Design the shaft that carries and turns one arm of a reception robot. Levels are from the bracket's outer face, outward positive.

- Two 15 x 28 x 7 mm bearings sit at -2.8 to 4.2 and 33 to 40, held by a circlip at the inner end.
- Inside -6.5 sits a slipping clutch of 12 mm bore. Its discs need two flats 10 mm apart; its M12 x 1 nuts end at -33.7. It passes 4.8 N m.
- At 47, two opposite 8 mm dowels stick out as stop dogs. They take 60 N m between them.
- An encoder ring of 32 mm bore slides on from outside, up against the dogs.
- At 125 the arm's plate is screwed on: a 14 mm centring hole, four M4 on a 23 mm circle.
- The side cover has a 36 mm hole.
- A lead with its plug on, 5.7 mm across, passes through the middle.

A 100 N sideways pull acts 403 mm down the arm. We make 600 a year.

The sideways pull bends the shaft with 100 × 0.403 = 40 N m, and the worst place is the outer bearing. There the shaft is 15 mm with a 10 mm bore: 40,300/266 = 152 MPa, before the step beside it raises that. 7075-T6 leaves room for the step; 6061 would leave little.

It is turned from bar. Past the bearings it grows to 32 mm, which fits the encoder ring, gives the dowels a deep seat and leaves 2 mm round it in the cover. A 13.9 mm pilot centres the arm's plate.

The bore is 7 mm through the thin clutch end, where metal is scarce, and 10 mm from level 32 outward. Both pass the plug. Between the bearing seats the shaft is 0.2 mm thinner, so the outer bearing slides freely there on its way to its seat. The flats are milled, and the dowel holes and M4 threads are made in a jig.

CAD program (CadQuery, mm):

```python
"""Shoulder shaft. Its thin end has two flats for the clutch's discs, and an M12 x 1 thread for its nuts."""

import cadquery as cq

SPINE_X = 268
PITCH = {3: 0.5, 4: 0.7, 5: 0.8, 6: 1, 8: 1.25}
BEARING_6902 = (15, 28, 7, 19.2)
PRESS = 0.01
DOWEL_PRESS = 0.02
RELIEF = 0.2
CIRCLIP = {15: (14.3, 1, 1.1), 25: (23.9, 1.2, 1.3)}  # DIN 471: groove, clip, groove's width
SECTION = (20, 40)
POST_X = 130
WEB_X = POST_X + SECTION[0] / 2
BRACKET_T = 3
BRACKET_X = WEB_X + BRACKET_T
HOUSING_L = 40
DOG_Z = 47
DOWEL = 8
BORE_CHAMFER = 0.6
SCREW_THREAD = 12
SHOULDER_REACH = 2.8
NOSE_END, NOSE_D, NOSE_PILOT, NOSE_SCREWS = SPINE_X - BRACKET_X, 32, 14, 23
CLUTCH_SEAT = -6.5
CLUTCH_D = 12
CLUTCH_FLAT = 5
SHOULDER_SHAFT = [(CLUTCH_D, -35, CLUTCH_SEAT), (15 + PRESS, CLUTCH_SEAT, HOUSING_L), (19, HOUSING_L, 41), (NOSE_D, 41, NOSE_END), (NOSE_PILOT - 0.1, NOSE_END, NOSE_END + 2.5)]
SHOULDER_BORES, SHOULDER_BORE_STEP = (7, 10), 32


def stepped(steps, chamfer=0.4):
    """(radius, z) along steps (diameter, from, to), with every outside corner broken."""
    points = []
    for k, (d, z0, z1) in enumerate(steps):
        before, after = (not 0 <= i < len(steps) or d > steps[i][0] for i in (k - 1, k + 1))
        points += [(d / 2 - chamfer, z0), (d / 2, z0 + chamfer)] if before else [(d / 2, z0)]
        points += [(d / 2, z1 - chamfer), (d / 2 - chamfer, z1)] if after else [(d / 2, z1)]
    return points


def revolved(outside, inside):
    """A piece revolved from its outside and its bore, both with z rising."""
    return cq.Workplane("XZ").polyline(outside + inside[::-1]).close().revolve(360, (0, 0), (0, 1))


def drill_depth(size, thread):
    return thread + 3 * PITCH[size]


def waist(outside, diameter, low, high, taper):
    return [(outside / 2, low), (diameter / 2, low + taper), (diameter / 2, high - taper), (outside / 2, high)]


start, end = SHOULDER_SHAFT[0][1], SHOULDER_SHAFT[-1][2]
narrow, wide = SHOULDER_BORES[0] / 2, SHOULDER_BORES[1] / 2
bore = [
    (narrow + BORE_CHAMFER, start),
    (narrow, start + BORE_CHAMFER),
    (narrow, SHOULDER_BORE_STEP - 0.9),
    (wide, SHOULDER_BORE_STEP),
    (wide, end - BORE_CHAMFER),
    (wide + BORE_CHAMFER, end),
]
shaft = revolved(stepped(SHOULDER_SHAFT), bore)

# The circlip's groove and the relief between the seats
seat, bearing_width = BEARING_6902[0], BEARING_6902[2]
groove, _, width = CIRCLIP[seat]
groove_floor = [(groove / 2, -SHOULDER_REACH - width), (groove / 2, -SHOULDER_REACH)]
relief = waist(seat + PRESS, seat - RELIEF, bearing_width - SHOULDER_REACH, HOUSING_L - bearing_width, 1)
for floor in (groove_floor, relief):
    shaft = shaft.cut(revolved([(seat, floor[0][1]), (seat, floor[-1][1])], floor))

# The flats at the drive end
flat_x = CLUTCH_FLAT + seat / 2
flats = (
    cq.Workplane("XY", origin=(0, 0, start))
    .pushPoints([(flat_x, 0), (-flat_x, 0)])
    .rect(seat, seat)
    .extrude(CLUTCH_SEAT - start)
)
shaft = shaft.cut(flats)

# The dogs' holes
dogs = (
    cq.Workplane("YZ", origin=(0, 0, DOG_Z))
    .circle((DOWEL - DOWEL_PRESS) / 2)
    .extrude(NOSE_D / 2, both=True)
)
shaft = shaft.cut(dogs)

# Blind tapped holes in the nose
for diameter, depth in ((4, SCREW_THREAD), (4 - PITCH[4], drill_depth(4, SCREW_THREAD))):
    holes = (
        cq.Workplane("XY", origin=(0, 0, NOSE_END))
        .polarArray(NOSE_SCREWS / 2, 45, 360, 4)
        .circle(diameter / 2)
        .extrude(-depth)
    )
    shaft = shaft.cut(holes)

result = shaft
```
